- Carries two stereo cameras, 150 g each, inside a printed plastic housing on a vehicle, and keeps them aimed alike under 3 g.
- Datum: the centre of the housing's window; x to the right, z up, in mm.
- Cameras: at x = −4 and 31.5, each with M4 threads at z = ±30 and a 9 mm coax socket at z = 0 that sticks out rearward.
- Two spacers for a front panel: M2.5 at x = −33.5, z = ±18.
- Housing: M4 threads at x = ±56.5, z = −35 and 24; 4 mm dowels at x = ±56.5, z = −24. Their spacing varies a little with print shrinkage.
- It slides in from the rear between two rubber bungs, 15 mm across and 125 apart, at z = 7. Wires from them reach in to x = ±55.
- 120 a year.

Both cameras sit on one flat plate, so they face the same way; the play of their own screws in 4.5 mm holes still lets each roll by up to 0.5° until these are tight. It is 124 × 84 mm, cut from 4 mm 5052-H32. Laser cutting places every hole in one pass and needs no tooling.

The dowels set position, and the screws only clamp through 4.8 mm holes. One dowel has a round 4.2 mm hole. The other has a 4.2 mm fork open to the side, which accepts the housing's shrinkage. With 0.1 mm of play at each, 113 mm apart, roll stays within about 0.1°.

At 124 mm the plate passes between the bungs. Notches 18 mm high reach in to x = ±51, which leaves about 4 mm to the wires as the plate slides past. Holes of 16 mm give the coax sockets 3.5 mm all round. A 22 mm square window lies between the spacer holes.

The part in FreeCAD (millimetres):

```python
"""Camera bracket, drawn lying flat: y here is the brief's z, and the cameras sit on the upper face, at z = 4 here."""

import FreeCAD as App
import Part
from FreeCAD import Vector

WINDOW_Z = 59
CAMERA_X = (-4, 31.5)
CAMERA_SCREW = 30
RED_X = -33.5
RED_SCREW = 18
CARRY_W, CARRY_H, CARRY_T = 124, 84, 4  # camera bracket
CARRY_X = 56.5
DOWEL_Z = -24
DOWEL_D = 4
CARRY_NOTCH_X, CARRY_NOTCH_H = 51, 18  # notches in both side edges pass the rubber bungs and their wires
CARRY_SCREWS = [(i * CARRY_X, z) for i in (-1, 1) for z in (-35, 24)]
PIVOT_Z = 66
RED_HOLES = [(RED_X, -RED_SCREW), (RED_X, RED_SCREW)]
CARRY_WINDOW = (22, 22, 4)


def rounded_plate(x, y, w, h, r):
    """A plate centred on (x, y), with its upright edges rounded."""
    box = Part.makeBox(w, h, CARRY_T, Vector(x - w / 2, y - h / 2, 0))
    return box.makeFillet(r, [e for e in box.Edges if abs(e.CenterOfMass.z - CARRY_T / 2) < 0.01])


def hole(x, y, r):
    return Part.makeCylinder(r, CARRY_T, Vector(x, y, 0))


def side_slot(i, x, y, h):
    """A slot in from the side edge i, with its round end centred on (i * x, y)."""
    r = h / 2
    outer = i * (CARRY_W / 2 + 1)
    a, b = Vector(outer, y - r, 0), Vector(i * x, y - r, 0)
    c, d = Vector(i * x, y + r, 0), Vector(outer, y + r, 0)
    wire = Part.Wire([
        Part.LineSegment(a, b).toShape(),
        Part.Arc(b, Vector(i * (x - r), y, 0), c).toShape(),
        Part.LineSegment(c, d).toShape(),
        Part.LineSegment(d, a).toShape(),
    ])
    return Part.Face(wire).extrude(Vector(0, 0, CARRY_T))


plate = rounded_plate(0, 0, CARRY_W, CARRY_H, 5)
cuts = [hole(x, z, 4.8 / 2) for x, z in CARRY_SCREWS]
cuts += [hole(x, j * CAMERA_SCREW, 4.5 / 2) for x in CAMERA_X for j in (-1, 1)]
cuts += [hole(x, 0, 8) for x in CAMERA_X]
cuts.append(rounded_plate(RED_X, 0, *CARRY_WINDOW))
cuts += [hole(x, z, 2.9 / 2) for x, z in RED_HOLES]
for i in (-1, 1):
    cuts.append(side_slot(i, CARRY_NOTCH_X + CARRY_NOTCH_H / 2, PIVOT_Z - WINDOW_Z, CARRY_NOTCH_H))
for tool in cuts:
    plate = plate.cut(tool)

notch_corners = [
    e for e in plate.Edges
    if abs(e.CenterOfMass.z - CARRY_T / 2) < 0.01
    and abs(e.CenterOfMass.x) > CARRY_W / 2 - 0.1
    and abs(e.CenterOfMass.y - PIVOT_Z + WINDOW_Z) < CARRY_NOTCH_H
]
plate = plate.makeFillet(1.5, notch_corners)

# a hole for one dowel, and a fork for the other
plate = plate.cut(hole(-CARRY_X, DOWEL_Z, DOWEL_D / 2 + 0.1))
plate = plate.cut(side_slot(1, CARRY_X - 1, DOWEL_Z, DOWEL_D + 0.2))

result = plate.removeSplitter()
Part.show(result)
```
